This part holds the tracking camera of a phone stand and keeps its battery down. Datum: pan axis, table z = 0, front −Y, mm.

Camera: lens axis at z 40, lens barrel 10 across reaching y −47, 90° view; board 27 × 17, front face y −33, screws at x ±11. In front, a window insert with a 13.7 mouth at y −50.5 has its back at y −48; a foam ring, 20 across, belongs behind it, squeezed to 2. No stray light may reach the lens.

The base offers screw bosses at (±12.5, −44.3), top z 18, and (±15.2, −13.6), top z 29.8, all for 2.2 screws, and two upright guide slots, 1.6 wide, centred on (±17, −40.2). The cell, 18.5 × 68, lies along X at y −26, z 19, under a 2 mm foam pad. Dropped on its head, it pushes up with 157 N. The main board's underside is z 43. 60,000 a year.

One black ABS moulding does both jobs; black stops reflections round the lens. A 1.4 mm plate stands in the base's guide slots, with its back at y = −39.5.

From it a 20 mm hood runs forward to y = −46 and squeezes the foam ring. A 13.1 mm barrel goes on through the insert's mouth with 0.3 mm to spare. Its own mouth is 12 mm across, 3 mm in front of the lens, clear of the 90° view.

Behind the plate a 1.2 mm shelf bridges the cell and squeezes its pad by 0.6 mm. Screws hold it on both sides. The 157 N then bend it over a 25.9 mm span: 157 × 13.5 × 12.4 / 25.9 = 1,015 N mm. Two upright ribs stiffen it to a section modulus of about 45 mm³, so the stress is 23 MPa; ABS yields near 40.

The screw slots are open-ended, so the whole part draws along the barrel without slides.

The model, in CadQuery:

```python
"""Camera bracket. Its barrel points along -Y.

Its origin is on the lens axis, in the plate's back: (0, -39.5, 40) from the brief's datum.
"""

import math
import cadquery as cq

WALL = 1.4
RIB = 1  # at its free edge
DRAFT = 0.7
BOSS_D, PILOT_D, CLEAR_D = 4.4, 1.75, 2.4  # for 2.2 mm thread-forming screws
SCREW_D = 2.2
LENS_Z = 40
COLLAR_Y = -48
CELL_D = 18.5
CELL_Y = -26
CELL_Z = 19
FOAM_T = 2
FOAM_SQUEEZE = 0.6
BARREL_D, BARREL_Y, BARREL_MOUTH_D, BARREL_BORE = 13.1, -50, 12, 10.4
BRACKET_Y, BRACKET_W, BRACKET_Z, HOOD_D = -39.5, 38, 18, 20
SEAL_T, SEAL_SQUEEZE = 3, 1
HOOD_Y = COLLAR_Y + SEAL_T - SEAL_SQUEEZE
CAMERA_Y = -33
CAMERA_SCREW_X = 11
BRACKET_SCREWS = [(-12.5, -44.3), (12.5, -44.3)]
SHELF_Z = CELL_Z + CELL_D / 2 + FOAM_T - FOAM_SQUEEZE
SHELF_W, SHELF_T, SHELF_END_Y, GUSSET_X, SHELF_SCREW_Y = 36, 1.2, -11, 15.2, -13.6
SHELF_SCREWS = [(-GUSSET_X, SHELF_SCREW_Y), (GUSSET_X, SHELF_SCREW_Y)]
SHELF_MID_Z = SHELF_Z + SHELF_T / 2 + (SHELF_END_Y - CELL_Y) * math.tan(math.radians(DRAFT))


def slope(angle):
    return math.tan(math.radians(angle))


def turned(points):
    """The solid of revolution of an outline (r, y) about Y."""
    return cq.Workplane("XY").polyline(points).close().revolve(360, (0, 0), (0, 1))


def post(d, root, tip):
    """A drafted boss or core pin on the Y axis, d across at its tip."""
    return turned([(0, root), (d / 2 + abs(tip - root) * slope(DRAFT), root), (d / 2, tip), (0, tip)])


def pilot(d, mouth, floor):
    """The cored hole of a thread-forming screw, with its lead-in."""
    lead = math.copysign(0.4, floor - mouth)
    return turned([(0, mouth), (d / 2 + 0.3, mouth), (d / 2, mouth + lead), (d / 2 - abs(floor - mouth) * slope(DRAFT), floor), (0, floor)])


def rib(length, width, root, tip):
    """A drafted rib on the Y axis, length x width at its tip."""
    grow = 2 * abs(tip - root) * slope(DRAFT)
    plane = cq.Plane(origin=(0, root, 0), xDir=(1, 0, 0), normal=(0, tip - root, 0))
    return cq.Workplane(plane).rect(length + grow, width + grow).extrude(abs(tip - root), taper=DRAFT)


def open_slot(x, y, z, run, height):
    """A screw's slot that widens along Y over the length run, from z up."""
    r = CLEAR_D / 2
    end = r + abs(run) * slope(2)
    return (
        cq.Workplane("XY", origin=(x, y, z))
        .moveTo(-r, 0)
        .threePointArc((0, -math.copysign(r, run)), (r, 0))
        .lineTo(end, run)
        .lineTo(-end, run)
        .close()
        .extrude(height)
    )


low, shelf = BRACKET_Z - LENS_Z, SHELF_MID_Z - LENS_Z
nose, step, stand = BARREL_Y - BRACKET_Y, HOOD_Y - BRACKET_Y, CAMERA_Y - BRACKET_Y
shelf_l, gusset_l = SHELF_END_Y - BRACKET_Y, SHELF_SCREW_Y - SCREW_D - 0.3 - BRACKET_Y

# Plate
top = HOOD_D / 2 + 1.5
bracket = (
    cq.Workplane("XZ", origin=(0, 0, (low + top) / 2))
    .rect(BRACKET_W, top - low)
    .extrude(WALL)
    .edges("|Y")
    .fillet(1.5)
)

# Hood that squeezes the light seal, and the barrel in front of it
bracket = bracket.union(turned([
    (0, -WALL), (HOOD_D / 2 + 0.1, -WALL), (HOOD_D / 2, step), (BARREL_D / 2, step),
    (BARREL_D / 2 - 0.05, nose + 0.3), (BARREL_D / 2 - 0.25, nose), (0, nose),
]))

# Foot, shelf that bridges the cell and is screwed down behind it, two gussets along the shelf, and the camera's bosses
bracket = bracket.union(rib(2 * BRACKET_SCREWS[1][0] + 6, WALL - 0.15, -0.5, -8).translate((0, 0, low + WALL / 2)))
bracket = bracket.union(rib(SHELF_W, SHELF_T, -0.5, shelf_l).translate((0, 0, shelf)))
for side in (-1, 1):
    gusset = (
        cq.Workplane("YZ", origin=(side * GUSSET_X, 0, 0))
        .polyline([(-0.5, low + 1), (3.5, low + 4), (3.5, shelf), (gusset_l, shelf), (gusset_l, shelf + 4.5), (-0.5, 2)])
        .close()
        .extrude(1, both=True)
        .intersect(rib(RIB, -2 * low, -1, gusset_l + 0.5).translate((side * GUSSET_X, 0, 0)))
    )
    camera_screw = (side * CAMERA_SCREW_X, 0, 0)
    bracket = (
        bracket.union(gusset)
        .union(post(BOSS_D, -0.5, stand).translate(camera_screw))
        .cut(pilot(PILOT_D, stand, -WALL).translate(camera_screw))
    )
bracket = bracket.cut(turned([
    (0, 0), (HOOD_D / 2 - 1.3, 0), (HOOD_D / 2 - 1.4, step + 1.3), (BARREL_BORE / 2 + 0.1, step + 1.3),
    (BARREL_BORE / 2, nose + 2), (BARREL_MOUTH_D / 2, nose), (0, nose),
]))

# Open slots for the screws
for x, y in BRACKET_SCREWS:
    bracket = bracket.cut(open_slot(x, y - BRACKET_Y, low - 1, -5, WALL + 2))
for x, y in SHELF_SCREWS:
    bracket = bracket.cut(open_slot(x, y - BRACKET_Y, shelf - SHELF_T, 5, 2 * SHELF_T))

result = bracket
```
